Between the crown of a robot's head and the dome above it we need a ring that joins the two and hides the seam. The dome must come off for service with everything that is fixed to it.

Datum: the underside of the crown plate, on its centre, X forward. The plate is an ellipse of 160 x 126 mm, 5 thick. Two M4 countersunk screws, 10 long, come up through it at x = ±69, y = 0. The dome has the same outline, a wall 2 mm thick, and its foot at z = 15; it has no holes and stays on this ring for good. A scanner and its bridge stand in the middle, within x ±33 and y ±37. Below the plate the scanner looks out all round, so nothing may hang under z = 0. Loads are knocks in a fall. 100 a year.

The ring has to hold a screwed plate below and a glued dome above. I print it in PA12, because it has recesses on both sides and lugs inside, and 100 a year don't pay for a mould.

It is an oval, 167 x 133 mm outside. From below, a recess 5 deep takes the crown plate with 0.4 of play, and the ring ends flush with the plate's underside, so the scanner's view stays free. From z = 15 up, a second recess takes the dome with 0.2 of play for glue. Between them the wall is 6.5 thick, and its top is the ledge on which the dome stands.

Two lugs, 12 wide and 9.5 high, reach inward at front and back. Their 5 mm holes take M4 brass inserts, since the screws will be undone for service and would wear threads in nylon. The lip round the dome rises from about 2 mm at the sides to 14 at the back.

The part in build123d (millimetres):

```python
"""Head rim. X is forward and Z up; the centre of the crown plate's underside, the brief's datum, lies at (33, 0, 679)."""

from build123d import *

HEAD_X, HEAD_LONG, HEAD_HALF, CROWN_Z, DOME_Z = 33, 80, 63, (679, 684), 698
RIM_SCREWS = [(HEAD_X + x, 0) for x in (-69, 69)]
ACROSS = {"x": Plane.YZ, "y": Plane.XZ, "z": Plane.XY}
CUT = Mode.SUBTRACT
CENTRE = [(0, 0)]


def outline(corners=(), circles=(), blend=0):
    """A polygon of (u, v) or (u, v, corner radius), merged with circles (u, v, diameter); blend rounds the corners that are left."""
    with BuildSketch() as sketch:
        if corners:
            Polygon(*[c[:2] for c in corners], align=None)
            for u, v, radius in (c for c in corners if len(c) == 3):
                fillet(sketch.vertices().sort_by_distance((u, v, 0))[0], radius)
        for u, v, d in circles:
            with Locations((u, v)):
                Circle(d / 2)
        if blend:
            ends = [(edge @ t, edge % t) for edge in sketch.edges() for t in (0, 1)]
            ways = {v: [way for point, way in ends if (point - Vector(v)).length < 1e-4] for v in sketch.vertices()}
            fillet([v for v, (a, b) in ways.items() if a.cross(b).length > 0.05], blend)
    return sketch.sketch


def block(u0, u1, v0, v1, radius=0):
    """A rectangle between limits, with rounded corners."""
    with BuildSketch() as sketch:
        with Locations(((u0 + u1) / 2, (v0 + v1) / 2)):
            RectangleRounded(abs(u1 - u0), abs(v1 - v0), radius) if radius else Rectangle(abs(u1 - u0), abs(v1 - v0))
    return sketch.sketch


def discs(d, points=CENTRE):
    with BuildSketch() as sketch:
        with Locations(*points):
            Circle(d / 2)
    return sketch.sketch


def slab(across, start, end, sketch, mode=Mode.ADD):
    """Extrudes a sketch from one coordinate to another, along a named axis or a plane's normal."""
    plane = ACROSS[across] if isinstance(across, str) else across
    way = Vector(0, 1, 0) if plane is ACROSS["y"] else plane.z_dir
    extrude(sketch.moved(Pos(way * start) * plane.location), amount=end - start, dir=way, mode=mode)


def drill(across, start, end, d, points=CENTRE):
    slab(across, start, end, discs(d, points), CUT)


def head_outline(grow):
    with BuildSketch() as sketch:
        with Locations((HEAD_X, 0)):
            Ellipse(HEAD_LONG + grow, HEAD_HALF + grow)
    return sketch.sketch


with BuildPart() as rim:
    slab("z", CROWN_Z[0], DOME_Z + 16, head_outline(3.5))
    slab("z", CROWN_Z[0], DOME_Z + 16, head_outline(-3), CUT)
    slab("z", CROWN_Z[1], DOME_Z - 4.5, (head_outline(-1) - head_outline(-17)) & block(-100, 150, -6, 6))
    drill("z", CROWN_Z[1], DOME_Z, 5, RIM_SCREWS)
    slab("z", CROWN_Z[0], CROWN_Z[1], head_outline(0.4), CUT)
    slab("z", DOME_Z - 4, DOME_Z + 16, head_outline(0.2), CUT)
    slab("y", -70, 70, outline([(130, DOME_Z + 1), (70, DOME_Z - 2, 100), (0, DOME_Z - 2, 100), (-60, DOME_Z + 12), (-60, 730), (130, 730)]), CUT)

result = rim.part
```
